Root end of a drone's folding arm: it hinges in a block on the hub, and a hand-turned collar locks it. 1,600 a year, wet and dusty.

Distances run outward from the pivot axis.
- Pivot: 8 mm screw in two bushes, 10 mm outside, 8 long.
- Block: U-shaped cradle, 36.2 mm wide, to 55. A half-round lip, 42.9 mm outside, covers 45 to 55.
- Collar: M42 x 1.5 over its last 12 mm, 45 long, 43 mm bore before that. It bears on the block at 45 and must back off 12. With the arm folded up, it screws down to 30, onto the hub's upper plate, where the arm stands in a notch 36 mm wide.
- An O-ring, 39.5 x 2, drags in the collar's bore.
- Arm tube: 35 mm outside, starts at 60. A 4 mm cross pin at 104 stops the collar.
- Two hardened bushes, 8 mm outside, at 20, catch ball plungers when the arm is folded 90°.
- Two 4 mm leads and one of 2.5 mm pass the pivot into the tube.
- Load: 150 N upward at 932.

Nearly every interface here is round and on one axis, so I turn the socket from 6061, then mill the fork and ream its eyes in line.

The inner end is a ball of 17.8 mm radius about the pivot, so it turns in the cradle without catching. A slot 16 mm wide splits it into two cheeks. The leads run between them, and a 25 mm bore leads on to the tube.

A land of 36.1 mm from 45 to 56 locates the arm in the cradle; the neck behind it is 0.5 mm smaller and swings freely. From 56 to 62 a rim of 42.9 mm matches the lip, so the collar's bore holds both together, and the O-ring's groove lies in it. The thread runs from 64.7 to 95.

The tube is bonded 50 mm deep in a 35.1 mm seat. The weakest ring there, at the O-ring's groove, is 39.5 mm outside: 150 x 872 / 2,278 mm³ = 57 MPa.

CAD program (CadQuery, mm):

```python
"""Arm socket. Its origin is the pivot; z runs out along the arm. The leads pass between the cheeks of the fork."""

import math
import cadquery as cq

LEAD_IN = 0.5
BLOCK_OUT = 45
LIP_D = 42.9
SOCKET_D, SOCKET_LAND_D, SOCKET_BORE, SOCKET_BORE_FROM = 35.6, 36.1, 25, 16
FORK_W, FORK_L = 16, 20
BUSH_D = 10
DETENT_AT = 20
STRIKE_D = 8
RIM_FROM = 56
RIM_TO = 62
DRAG_RING_AT = 59
DRAG_RING_BORE = 39.5
GROOVE_W = 2.7
LOCK_D = 42
LOCK_TO = 95
LOCK_TRAVEL = 12
LOCK_RELIEF_D = 40
COLLAR_D = 48
COLLAR_L = 45
SLEEVE_D, SLEEVE_TO, TUBE_FROM, GLUE_GAP = 40, 110, 60, 0.1
TUBE_PIN_D = 4
TUBE_PIN_AT = BLOCK_OUT + COLLAR_L + LOCK_TRAVEL + TUBE_PIN_D / 2
TUBE_D = 35

FORK_TIP = -16
FORK_TIP_R = math.sqrt((SOCKET_D / 2) ** 2 - FORK_TIP**2)
SOCKET_NECK = [(SOCKET_D / 2, 0), (SOCKET_D / 2, BLOCK_OUT - 1), (SOCKET_LAND_D / 2, BLOCK_OUT), (SOCKET_LAND_D / 2, RIM_FROM), (LIP_D / 2 - 0.3, RIM_FROM), (LIP_D / 2, RIM_FROM + 0.3)]
SOCKET_SLEEVE = [(LIP_D / 2, RIM_TO - LEAD_IN), (LOCK_D / 2, RIM_TO), (LOCK_D / 2, LOCK_TO - 1), (SLEEVE_D / 2, LOCK_TO), (SLEEVE_D / 2, SLEEVE_TO - 1), (SLEEVE_D / 2 - 1, SLEEVE_TO)]
SOCKET_GROOVES = ((DRAG_RING_AT - GROOVE_W / 2, DRAG_RING_BORE), (RIM_TO, LOCK_RELIEF_D))  # the O-ring's, and the thread's relief
SOCKET_SEAT = [((TUBE_D + GLUE_GAP) / 2 + LEAD_IN, SLEEVE_TO), ((TUBE_D + GLUE_GAP) / 2, SLEEVE_TO - LEAD_IN), ((TUBE_D + GLUE_GAP) / 2, TUBE_FROM), (SOCKET_BORE / 2, TUBE_FROM)]

tip = (FORK_TIP_R, FORK_TIP)
half_angle = math.atan2(FORK_TIP, FORK_TIP_R) / 2
arc_mid = (SOCKET_D / 2 * math.cos(half_angle), SOCKET_D / 2 * math.sin(half_angle))
socket = (
    cq.Workplane("XZ")
    .moveTo(*tip)
    .threePointArc(arc_mid, SOCKET_NECK[0])
    .polyline(
        [*SOCKET_NECK[1:], *SOCKET_SLEEVE, *SOCKET_SEAT, (SOCKET_BORE / 2, SOCKET_BORE_FROM), (0, SOCKET_BORE_FROM), (0, FORK_TIP)],
        includeCurrent=True,
    )
    .close()
    .revolve(360, (0, 0, 0), (0, 1, 0))
)
for z, d in SOCKET_GROOVES:
    socket = socket.cut(cq.Workplane("XY", origin=(0, 0, z)).circle(COLLAR_D / 2).circle(d / 2).extrude(GROOVE_W))
socket = socket.cut(
    cq.Workplane("YZ")
    .center(0, -FORK_W / 2)
    .slot2D(2 * FORK_L + FORK_W, FORK_W, 90)
    .extrude(SOCKET_D, both=True)
)
for z, d in ((0, BUSH_D), (DETENT_AT, STRIKE_D), (TUBE_PIN_AT, TUBE_PIN_D)):
    socket = socket.cut(cq.Workplane("XZ").center(0, z).circle(d / 2).extrude(LOCK_D, both=True))

result = socket
```
